When a magnetic slide is overloaded its piston can break loose and run on to the flat aluminium cap at the end of the tube; this part takes that knock, pushed by up to 141 N. It goes on the piston's end face, our datum, where a neck 8 mm across and 1.1 long carries a lip 9.2 mm across that ends 2 mm out. The bore is 16 mm, the cap has a 10 mm hole in its middle and stands 5 mm from the datum at the normal end of stroke (3.9 mm at full pressure, which drives the piston 1.1 mm ahead of its slider, and up to about 1.6 mm less as the slider's stop pad gives under a 5 kg load stopped from 0.5 m/s), the air is greasy and up to 60 °C, and 4,800 a year must go on without screws or glue.

Nitrile stands the grease and stretches enough to snap over the 9.2 mm lip. The hole is 7.7 mm, so it grips the 8 mm neck, and the rubber behind the lip is 1.1 mm thick to match the neck's length. In front of that a 9.5 mm pocket clears the lip.

At 3 mm thick the buffer stands 1 mm beyond the metal nose, so rubber lands first, and 2 mm stays free at the normal end of stroke with the piston in line with its slider. At full pressure that falls to 2 - 1.1 = 0.9 mm, less what the stop pad gives. A 5 kg load at 0.5 m/s brings 0.625 J and loads the stop to 1350 N, while the two pistons push on with 282 N; if the pad's force rises evenly it gives about 0.625 / (1350 / 2 - 282) = 0.0016 m, or 1.6 mm. So in such a stop the buffer touches the cap in normal work too, but pushed by less than 141 N, as the slider still holds the piston back. The outside is 14 mm, which gives the rubber 1 mm a side to spread in the bore.

The front edges are rounded by 0.7 mm. The flat between them, from 10.9 to 12.6 mm, lands outside the cap's hole at about 141 / 31 = 4.5 MPa. It is compression moulded and parted on its back, away from the face that lands.

The part in FreeCAD (millimetres):

```python
"""Piston buffer."""

import FreeCAD as App
import Part
from FreeCAD import Vector

EDGE = 0.3  # the pocket's clearance round the lip, on the diameter
NOSE_NECK_D = 8
NOSE_NECK_L = 1.1
NOSE_D = 9.2
BUFFER_D, BUFFER_T, BUFFER_R, BUFFER_HOLE = 14, 3, 0.7, NOSE_NECK_D - 0.3

buffer = Part.makeCylinder(BUFFER_D / 2, BUFFER_T)
buffer = buffer.cut(Part.makeCylinder(BUFFER_HOLE / 2, BUFFER_T + 2, Vector(0, 0, -1)))
buffer = buffer.cut(Part.makeCylinder((NOSE_D + EDGE) / 2, BUFFER_T, Vector(0, 0, NOSE_NECK_L)))

top_edges = [e for e in buffer.Edges if abs(e.CenterOfMass.z - BUFFER_T) < 0.001]
buffer = buffer.makeFillet(BUFFER_R, top_edges)

result = buffer
Part.show(result)
```
